- Purpose: closes the outer face of a robot's drive wheel and hides its screw.
- Datum: the wheel's inner face, on its axis; distances outward, in mm.
- Recess in the wheel: 84.2 across, with its floor at 9.2 and its brim at 11.5. The floor is only a ledge, 1.4 wide, round the edge. Inside it the wheel is open down to its inner wall, but for six ribs up to 7.7, clear of the slots, and the hub, 15 across, up to 11.5.
- Three slots through the wheel's inner wall (0 to 2.5), 120° apart, 9.6 wide, from radius 31.85 to 34.25.
- Behind the wheel, the side of the robot's body stands still at -4.
- The wheel's screw and washer, 9 across, stand up to 14.5 in the centre.
- Nothing may reach beyond 17.
- The wheel is nylon and swells a little in damp air.
- It must come off with a screwdriver, for access to the screw.
- Loads: knocks against furniture.
- Yearly need: 4,000.

Three snap legs hold the cap, so it needs no screws of its own. Each is 1.1 mm thick, 9 mm wide and about 10 mm long to the barb. The barb catches by 0.65 mm. Bending the leg that far strains it by 1.5 × 1.1 × 0.65 / 10² = 1.1%, which ABS takes repeatedly. The barbs are ramped both ways, so the cap also comes off without breaking.

The disc is 1.8 mm thick and sits 0.5 mm below the wheel's brim, out of the way of scrapes. A central dome rises to 17 mm outside and 15.2 mm inside, which clears the screw by 0.7 mm. A notch in the edge, beside one leg, takes the screwdriver. Two small bumps stand near the edge; they are hollow, like the dome, so that the wall stays even.

The lower bump stands 19° from the nearest leg, so that its hollow passes the leg's root with 0.9 mm to spare. At 11° the hollow would cut in over the root. The leg ends at 9.7 and the hollow's roof there would be at up to 10.3, so a gap of up to 0.6 mm would be left over one corner of the root, which would weaken the leg and couldn't be moulded. Longer legs, up to 10.5, would close that gap, but the hollow would still leave a pocket almost 0.5 mm deep outside the leg, above the barb, and the slide that frees the barb would catch in it. The upper bump is turned with the lower one and stays 62° from it, so the pair looks the same on a turning wheel.

Small slides in the mould free the barbs.

The model, in build123d:

```python
"""Hub cap."""

from math import radians, tan
from build123d import *

DRAFT = 1.5
LEAN = tan(radians(DRAFT))
CAP_R = 42
WHEEL_X = 186
OVER_CAPS = 406
DOME_R, BUMP_R, BUMP_AT = 17, 7, 29
BUMPS = [(39, 3), (101, 2)]  # angle from the X axis, clockwise seen from outside; height. Their hollows stay clear of the legs' roots
PRY_NOTCH, PRY_ANGLE = (5, 6), 120  # for a screwdriver, beside a snap leg
CAP_T, CAP_SEAT = 1.8, 9.2
LEG_R, LEG_T, LEG_W, BARB, BARB_Z = 33, 1.1, 9, 0.8, -0.75  # three snap legs, ramped both ways, that still catch once the nylon wheel has swollen


def outline(corners, inset=0.0, plane=Plane.XY):
    """A counter-clockwise polygon of (u, v, corner radius), drawn smaller by inset."""
    moved = []
    for before, here, after in zip(corners[-1:] + corners[:-1], corners, corners[1:] + corners[:1]):
        a, b = (Vector(*here[:2]) - Vector(*before[:2])).normalized(), (Vector(*after[:2]) - Vector(*here[:2])).normalized()
        inward = Vector(-a.Y - b.Y, a.X + b.X) / (1 + a.dot(b))
        convex = 1 if a.cross(b).Z > 0 else -1
        moved.append((Vector(*here[:2]) + inward * inset, max(here[2] - convex * inset, 0.3) if here[2] else 0))
    with BuildSketch(plane) as sketch:
        Polygon(*[at for at, _ in moved], align=None)
        for at, radius in moved:
            if radius:
                fillet(sketch.vertices().sort_by_distance(at)[0], radius)
    return sketch.sketch


def drafted(corners, z0, z1, inset=0.0, widest=None, lean=LEAN):
    """The outline as a prism that narrows away from the height at which it is widest."""
    widest = z0 if widest is None else widest
    with BuildPart() as prism:
        loft([outline(corners, inset + lean * abs(z - widest), Plane.XY.offset(z)) for z in (z0, z1)], ruled=True)
    return prism.part


def rectangle(x0, x1, y0, y1, r=0):
    return [(x0, y0, r), (x1, y0, r), (x1, y1, r), (x0, y1, r)]


def turned(profile):
    """A solid of revolution about Z from (r, z) or (r, z, corner radius)."""
    with BuildPart() as solid:
        revolve(outline([(*p, 0)[:3] for p in profile], plane=Plane.XZ), Axis.Z)
    return solid.part


UP = (Align.CENTER, Align.CENTER, Align.MIN)


def dome(base_r, height, z, wall=0.0):
    """The ball whose cap, base_r in radius, rises by height from z."""
    r = (base_r**2 + height**2) / (2 * height)
    with BuildPart() as ball:
        with Locations((0, 0, z + height - r)):
            Sphere(r - wall)
        split(bisect_by=Plane.XY.offset(CAP_SEAT), keep=Keep.TOP)
    return ball.part


def cap_domes(wall):
    top = CAP_SEAT + CAP_T
    bumps = [dome(BUMP_R, height, top, wall).moved(Rot(0, 0, -angle) * Pos(BUMP_AT)) for angle, height in BUMPS]
    return [dome(DOME_R, OVER_CAPS / 2 - WHEEL_X - top, top, wall), *bumps]


top = CAP_SEAT + CAP_T
with BuildPart() as leg:
    side = [(LEG_R - 0.2, CAP_SEAT + 0.5, 0), (LEG_R, -2.5, 0), (LEG_R + LEG_T - 0.3, -2.5, 0), (LEG_R + LEG_T + BARB, BARB_Z - 0.2, 0), (LEG_R + LEG_T + BARB, BARB_Z, 0),
            (LEG_R + LEG_T, BARB_Z + BARB, 0), (LEG_R + LEG_T, CAP_SEAT + 0.5, 0)]
    extrude(outline(side, plane=Plane.XZ), LEG_W / 2, both=True)
    add(drafted(rectangle(0, CAP_R, -LEG_W / 2 + 0.01, LEG_W / 2 - 0.01), -3, top, widest=top), mode=Mode.INTERSECT)
with BuildPart() as cap:
    add(turned([(0, CAP_SEAT), (CAP_R - 0.1, CAP_SEAT), (CAP_R - 0.2, top, 0.6), (0, top)]))
    add(cap_domes(0))
    add(cap_domes(CAP_T), mode=Mode.SUBTRACT)
    with PolarLocations(0, 3):
        add(leg.part)
    with PolarLocations(CAP_R, 1, start_angle=PRY_ANGLE):
        Box(*PRY_NOTCH, top + 1, align=UP, mode=Mode.SUBTRACT)

result = cap.part
```
